In an RF matching box this partition separates the drive bay (-x) from the 430 kHz bay (+x) and holds the control board. Drive-side face x=0. Inner faces: base y=2, lid y=124, rear panel z=5, connector panel z=341. The base's flanges stand to y=18; the panels' lips under the lid reach z=21 and 325.

The board covers y=12 to 112, z=176 to 336, its back at x=-4. M3 at (y,z): (17,181), (107,181), (17,248), (107,248), (44,328), (107,310), (56,192), (57,288).

Below it, 23 m³/h of air passes through; holes 4 mm at most. An M12 gland at (60.35,25) clamps a tube to this wall and to another 73 mm away. Fan wires need a 16 mm grommet hole at (102,72).

Screws enter at x=11: base M4, z=30 to 324 every 73.5; lid M3, z=101, 173, 245; rear M3, y=26, 106; connector panel M3, y=48, 104.

Rooms 5-40 C. 400 a year.

The board wants a flat face and the screws all come in at x=11, so all four flanges fold toward +x. The part is 2 mm 5052-H32 aluminium, laser cut, folded at 2 mm inside radius and coated to stay conductive at its seams.

The flanges are 18 mm deep and carry press nuts. The end flanges start at y=19, 1 mm above the base's. The lid flange runs from z=22 to 324, 1 mm short of the panels' lips.

Eight press-in standoffs hold the board 4 mm off the wall.

Air passes through 187 holes of 4 mm at 6 mm pitch, centred at y=62, z=132. They give 187 × 12.6 = 2,350 mm², so 0.0064 m³/s moves at 2.7 m/s. The field ends 5.6 mm below the board's edge, which leaves it uncovered.

The gland hole is 13 mm for a 12 mm thread. The 0.5 mm all round takes up misalignment with the other wall before the gland is tightened.

The model, in CadQuery:

```python
"""Board partition."""

import math

import cadquery as cq

X, Y, Z = cq.Vector(1, 0, 0), cq.Vector(0, 1, 0), cq.Vector(0, 0, 1)
CLINCH_HOLE = {3: 4.2, 4: 5.4, 5: 6.4}
DEPTH, HEIGHT = 124, 340
SHEET, LIP = 2, 18
REAR = 3
TOP, MID = REAR + HEIGHT, REAR + HEIGHT / 2
SEAM_Y = (26, 106)
SEAM_Z = [72 * i for i in range(-2, 3)]  # about the middle
MESH_HOLE, MESH = 4, [(3 * i, 5.2 * j) for j in range(-7, 8) for i in range(-12 + j % 2, 13, 2)]  # 40% open
VENT_STEP = 6.3
VENT_Y = 32
HF_FIELD = (36, 28)


def vent(column, row, field=HF_FIELD):
    return field[0] + column * VENT_STEP, VENT_Y + row * VENT_STEP


REAR_CHOKE = [vent(3, 5), vent(18, 4)]
DIVIDE_X = 311
BASE_DIVIDE = [(DIVIDE_X, 30 + 73.5 * i) for i in range(5)]
PANEL_DIVIDE, REAR_DIVIDE = [(DIVIDE_X, 48), (DIVIDE_X, 104)], [(DIVIDE_X, y) for y in SEAM_Y]
BOARD_WALL_X = 300
BOARD_AT = (12, 176)  # y, z
BOARD_HOLES = [(5, 5), (5, 95), (72, 5), (72, 95), (152, 32), (134, 95), (16, 44), (112, 45)]
LID_BOARD_WALL = [(DIVIDE_X, MID + z) for z in SEAM_Z[1:-1]]
AIR_WINDOW = (62, 132)
FAN_GROMMET = (102, 72)
GROMMET_HOLE = 16
CHOKE_Y, CHOKE_Z = sum(y for _, y in REAR_CHOKE) / 2, 25
GLAND_THREAD = 12


def holes(d, plane, origin, points, depth=SHEET):
    return cq.Workplane(plane, origin=origin).pushPoints(points).circle(d / 2).extrude(depth)


def fold(edge, out, up, length, height=LIP, t=SHEET):
    """A bend at an inside radius of one thickness, and its leg; edge is the middle of the sharp outside corner."""
    c = math.sqrt(0.5)
    return (
        cq.Workplane(cq.Plane(edge, xDir=out, normal=out.cross(up)))
        .workplane(offset=-length / 2)
        .moveTo(-2 * t, 0)
        .threePointArc((-2 * t + 2 * t * c, 2 * t - 2 * t * c), (0, 2 * t))
        .lineTo(0, height)
        .lineTo(-t, height)
        .lineTo(-t, 2 * t)
        .threePointArc((-2 * t + t * c, 2 * t - t * c), (-2 * t, t))
        .close()
        .extrude(length)
    )


INNER = (REAR + SHEET, TOP - SHEET)
BEND = 2 * SHEET
SETBACK = 2 * SHEET + 1
SIDE_Y = (LIP + 1, DEPTH - 8)  # a flange that lies between the base's and the lid's
SIDE_MID, SIDE_LONG = sum(SIDE_Y) / 2, SIDE_Y[1] - SIDE_Y[0]

wall = cq.Workplane("XY").box(
    SHEET, DEPTH - SHEET - 2 * BEND, INNER[1] - INNER[0] - 2 * BEND, centered=False
).translate((0, SHEET + BEND, INNER[0] + BEND))
for z, out in zip(INNER, (-Z, Z)):
    wall = wall.union(fold((0, SIDE_MID, z), out, X, SIDE_LONG))
wall = wall.union(fold((0, SHEET, MID), -Y, X, HEIGHT - 2 * (SHEET + SETBACK)))
wall = wall.union(fold((0, DEPTH, MID), Y, X, HEIGHT - 2 * (LIP + 1)))

# clinch nuts in the flanges, standoffs in the wall
standoffs = [(BOARD_AT[0] + v, BOARD_AT[1] + u) for u, v in BOARD_HOLES]
wall = (
    wall.cut(holes(CLINCH_HOLE[4], "XZ", (-BOARD_WALL_X, SHEET, 0), BASE_DIVIDE, -SHEET))
    .cut(holes(CLINCH_HOLE[3], "XY", (-BOARD_WALL_X, 0, INNER[0]), REAR_DIVIDE))
    .cut(holes(CLINCH_HOLE[3], "XY", (-BOARD_WALL_X, 0, INNER[1]), PANEL_DIVIDE, -SHEET))
    .cut(holes(CLINCH_HOLE[3], "XZ", (-BOARD_WALL_X, DEPTH, 0), LID_BOARD_WALL))
    .cut(holes(CLINCH_HOLE[3], "YZ", (0, 0, 0), standoffs))
)

wall = (
    wall.cut(holes(GLAND_THREAD + 1, "YZ", (0, 0, 0), [(CHOKE_Y, CHOKE_Z)]))
    .cut(holes(MESH_HOLE, "YZ", (0, *AIR_WINDOW), MESH))
    .cut(holes(GROMMET_HOLE, "YZ", (0, 0, 0), [FAN_GROMMET]))
)

result = wall
```
